- The last link of a hand robot: it carries the handle, and the user feels every gram.
- Datum: elbow axis x = 0, underside z = 0, in mm.
- Elbow: two F6902 flanged bearings (15 × 28 × 7, flange 30.5 × 1.5), the upper ending at z = 62 under the next link.
- Drive pivot at x = 215: two more, the upper ending at z = 32 under a 28 mm post.
- Both pivot pins have 19 mm heads from z = 9 to 12, to be hidden.
- Handle axis x = 360: force sensor 45 across, z = 11.8 to 27.5, three M3 threads on a 34 circle in its top. An adapter 45 across hangs below it.
- The sensor's 2.5 mm lead, with a 5 mm plug, runs to the elbow.
- Another link passes at z = 63; leave 25 for a finger.
- Loads at the handle: 200 N down, or 200 N sideways at the grip's end, z = −108.
- 50 a year.

The lean governs. If the elbow held it alone, 200 N × 0.337 m = 67 N m would act where the first pocket begins. The link is milled from 6061-T6 plate in two set-ups and anodised black. Pockets from below leave 2 mm walls and top; the modulus is about 810 mm³ and the stress 83 MPa. A sideways lean also twists this open channel with at least 25 N m, which must be tested.

The bar is 34 mm wide, which leaves 3 mm round the 28 mm bearings, and 32 mm high, which leaves 31 mm under the link above. Only the elbow rises, as a round post to z = 62, where its bearings stand farther apart.

Each pair of bearings shares one through bore, so their seats line up. Flanges are sunk at both ends, and the lower recess is deep enough to bury the pin's head behind a lid.

The head widens to 56 mm round the sensor, which hangs from a 4.5 mm web by three sunk screws. A 5 mm groove leads its cable past the drive pivot. Small nicks mark the sides at x = 233.

CAD program (FreeCAD, mm):

```python
"""Forelink."""

import math
import FreeCAD as App
import Part
from FreeCAD import Vector

X = Vector(1, 0, 0)
Z = Vector(0, 0, 1)
BOTH = (-1, 1)
PITCH = {3: 0.5, 4: 0.7, 5: 0.8, 6: 1, 8: 1.25, 10: 1.5, 12: 1}
TAP_DRILL = {3: 2.5, 4: 3.3, 5: 4.2, 6: 5, 8: 6.8, 10: 8.5, 12: 11}
CLEAR = {3: 3.4, 4: 4.5, 5: 5.5, 6: 6.6, 8: 9}
LEAD_IN = 0.5
PRESS = {"pivot": 0.026, "hub": 0.028, "grip": 0.08, "dowel": 0.02, "bush": 0.08, "boot": 1.6, "ring": 0.6}  # a seat is so much under what it holds
FORE_L, CRANK_L = 360, 215
LOW_Z, LOW_H, HIGH_Z, SHIM_T = 945, 32, 1008, 1
POST_H = HIGH_Z - LOW_Z - SHIM_T
FORE_W = 34
HEAD_W = 56
HEAD_L = 48
HEAD_BLEND = 40
LINK_WALL = 2
POCKET_R = 6.5
LID_SINK = 3.5
LID_RIM = 1
LIDS = {
    "fore": (LID_RIM - FORE_W / 2, FORE_L, FORE_W, (20, 195, 301), ((23, 192), (233, 298))),
}
GROOVE_Y = 8
GROOVES = {"fore": [(4, 312, 5, 8.5)]}
PIVOT_BEARING, PIVOT_FLANGE, FLANGE_ROOM, PIVOT_SEAT_Z = (15, 28, 7), (30.5, 1.5), 31, 12  # F6902
PIVOT_SEAT_D = PIVOT_BEARING[1] - PRESS["pivot"]
SENSOR_PCD = 34
SENSOR_TOP = 27.5
SENSOR_SINK = 1.8


def polar(radius, degrees, z=0):
    return Vector(radius * math.cos(math.radians(degrees)), radius * math.sin(math.radians(degrees)), z)


def circle_of(pcd, count, first, z):
    return [polar(pcd / 2, first + 360 * k / count, z) for k in range(count)]


def outline(*corners):
    """A face through corners (u, v), or (u, v, radius) where they are round."""
    points, turns = [Vector(c[0], c[1], 0) for c in corners], []
    for k, (corner, point) in enumerate(zip(corners, points)):
        radius = corner[2] if len(corner) > 2 else 0
        back = (points[k - 1] - point).normalize()
        ahead = (points[(k + 1) % len(points)] - point).normalize()
        half = back.getAngle(ahead) / 2
        crown = point + (back + ahead).normalize() * (radius / math.sin(half) - radius) if radius else None
        turns.append((point + back * (radius / math.tan(half)), crown, point + ahead * (radius / math.tan(half))))
    edges = []
    for k, (start, crown, end) in enumerate(turns):
        if (start - turns[k - 1][2]).Length > 1e-6:
            edges.append(Part.LineSegment(turns[k - 1][2], start).toShape())
        if crown is not None:
            edges.append(Part.Arc(start, crown, end).toShape())
    return Part.Face(Part.Wire(edges))


def panel(u0, u1, v0, v1, radius=0):
    return outline((u0, v0, radius), (u1, v0, radius), (u1, v1, radius), (u0, v1, radius))


def along_z(face, z0, z1):
    return face.translated(Z * z0).extrude(Z * (z1 - z0))


def drill(shape, d, points, way, depth):
    for p in points:
        shape = shape.cut(Part.makeCylinder(d / 2, depth, p, way))
    return shape


def tap(shape, size, points, way, depth):
    """A blind thread, drilled three pitches deeper."""
    shape = drill(shape, size, points, way, depth)
    return drill(shape, TAP_DRILL[size], points, way, depth + 3 * PITCH[size])


def head_shape(inset):
    """The forelink's head, within its walls."""
    start, half = FORE_L - HEAD_L + inset, HEAD_W / 2 - inset
    return outline((start, -half, POCKET_R), (FORE_L + half, -half, half), (FORE_L + half, half, half), (start, half, POCKET_R))


def hollow(shape, link, height):
    """Lid recess, pockets and lid threads, cut from the underside."""
    start, end, width, screws, pockets = LIDS[link]
    half = width / 2 - LID_RIM
    bar_lid = outline((start, -half, half), (end, -half, POCKET_R), (end, half, POCKET_R), (start, half, half))
    for face in (bar_lid, head_shape(LID_RIM)):
        shape = shape.cut(along_z(face, 0, LID_SINK))
    for x0, x1 in pockets:
        pocket = panel(x0, x1, LINK_WALL - width / 2, width / 2 - LINK_WALL, POCKET_R)
        shape = shape.cut(along_z(pocket, 0, height - LINK_WALL))
    return tap(shape, 3, [Vector(x, 0, LID_SINK) for x in screws], Z, 6)


def cable_grooves(shape, link):
    for start, end, width, depth in GROOVES[link]:
        r = width / 2
        shape = shape.cut(along_z(panel(start - r, end + r, GROOVE_Y - r, GROOVE_Y + r, r), 0, depth))
    return shape


def bearing_house(shape, x, top):
    """One bore for two F6902 bearings, whose flanges are sunk."""
    shape = drill(shape, PIVOT_SEAT_D, [Vector(x, 0, 0)], Z, top)
    for face_z, way, depth in ((0, Z, PIVOT_SEAT_Z + PIVOT_FLANGE[1]), (top, Z * -1, PIVOT_FLANGE[1])):
        point = Vector(x, 0, face_z)
        shape = drill(shape, FLANGE_ROOM, [point], way, depth)
        shape = shape.cut(Part.makeCone(PIVOT_SEAT_D / 2 + LEAD_IN, PIVOT_SEAT_D / 2, LEAD_IN, point + way * depth, way))
    return shape


FLUTE_X, FLUTE_D, FLUTE_L, FLUTE_DEPTH = 233, 3, 14, 0.4  # the nick in the forelink's sides runs out at the top
FLUTE_Y = FORE_W / 2 + FLUTE_D / 2 - FLUTE_DEPTH

bar, head, neck = FORE_W / 2, HEAD_W / 2, FORE_L - HEAD_L
# the post rounds off the bar's near end
half = [(0, bar, 0), (neck - HEAD_BLEND + 10, bar, 60), (neck, head, 4), (FORE_L + head, head, head)]
room = bar - LINK_WALL
down = Z * -1

link = along_z(outline(*[(x, -y, r) for x, y, r in half], *half[::-1]), 0, LOW_H)
link = link.fuse(Part.makeCylinder(FORE_W / 2, POST_H)).removeSplitter()
link = hollow(link, "fore", LOW_H)
link = link.cut(along_z(panel(304, FORE_L, -room, room, POCKET_R), 0, SENSOR_TOP))
link = link.cut(along_z(head_shape(LINK_WALL), 0, SENSOR_TOP))
link = cable_grooves(link, "fore")
link = bearing_house(link, 0, POST_H)
link = bearing_house(link, CRANK_L, LOW_H)
sensor_screws = [p + X * FORE_L for p in circle_of(SENSOR_PCD, 3, 0, LOW_H)]
link = drill(link, CLEAR[3], sensor_screws, down, LOW_H - SENSOR_TOP)
link = drill(link, 6.5, sensor_screws, down, SENSOR_SINK)
link = drill(link, FLUTE_D, [Vector(FLUTE_X, s * FLUTE_Y, LOW_H) for s in BOTH], down, FLUTE_L)

result = link.removeSplitter()
Part.show(result)
```
